In a pool cleaner, a soft pulsing tube ends in a collar that is pushed onto a rigid pipe. This part keeps the two together.

- Collar: soft rubber-like plastic, Ø36 outside, with a groove 5 mm wide and Ø34 at its floor. Its bore is Ø27.7 before the pipe goes in.
- Pipe: Ø28, with a small bead of Ø28.6 that lies 3 mm before the groove's near edge, on the tube's side when the pipe is home.
- The joint sees up to 18 N, six times a second, yet the owner must be able to pull it apart and remake it by hand.
- Outside diameter under 50 mm, to clear the chamber.
- Always under chlorinated or salt water.
- 50,000 a year.

The groove already holds the ring in place; what is left to choose is how hard it pinches. A full-width tight bore would grip too much for hands, so only a 1 mm land in the middle does the work.

The land is 33.9 mm in diameter. With the pipe in, the collar's wall of about 3.15 mm is squeezed to 2.96 mm, or 6%, just behind the pipe's bead, which then has to push past that pinch to come out. I estimate 55 N for that, still to be tested.

From the land the bore opens to 35.2 mm at both ends. This leads the ring over the soft collar and lets it go on either way round. It is 4.8 mm wide, 0.2 mm less than the groove, and 38.4 mm outside.

PP stands chlorine and is cheap to mould. As the bore opens both ways, the mould can part at the land.

The part in build123d (millimetres):

```python
"""Retaining ring. Its narrow land pinches the diaphragm's outlet collar on the inner pipe, behind the pipe's bead; the pipe goes in and out with about 55 N."""

import math
from build123d import *

PLAY = 0.2
RING_WIDTH = 5
RING_R = 17
RING_WALL = 2.2
RING_LAND = 1


def outline(corners, plane=Plane.XZ):
    """A sketch of straight sides and round corners."""
    points, arcs = [Vector(c[0], c[1]) for c in corners], []
    for k, (point, (_, _, radius)) in enumerate(zip(points, corners)):
        back, ahead = (points[k - 1] - point).normalized(), (points[(k + 1) % len(points)] - point).normalized()
        half = math.radians(back.get_angle(ahead)) / 2
        reach, rise = radius / math.tan(half), radius / math.sin(half) - radius
        arcs.append((point + back * reach, point + (back + ahead).normalized() * rise, point + ahead * reach) if radius else (point,))
    edges = []
    for arc, following in zip(arcs, arcs[1:] + arcs[:1]):
        edges += [Edge.make_three_point_arc(*arc)] if len(arc) == 3 else []
        edges.append(Edge.make_line(arc[-1], following[0]))
    return plane * Face(Wire(edges))


width, land_r = RING_WIDTH - PLAY, RING_R - 0.04
bore = [(RING_R + 0.6, width, 0), (land_r, (width + RING_LAND) / 2, 0), (land_r, (width - RING_LAND) / 2, 0), (RING_R + 0.6, 0, 0)]
with BuildPart() as ring:
    revolve(outline([(RING_R + RING_WALL, 0, 0), (RING_R + RING_WALL - 0.1, width, 0.3), *bore]), Axis.Z)

result = ring.part
```
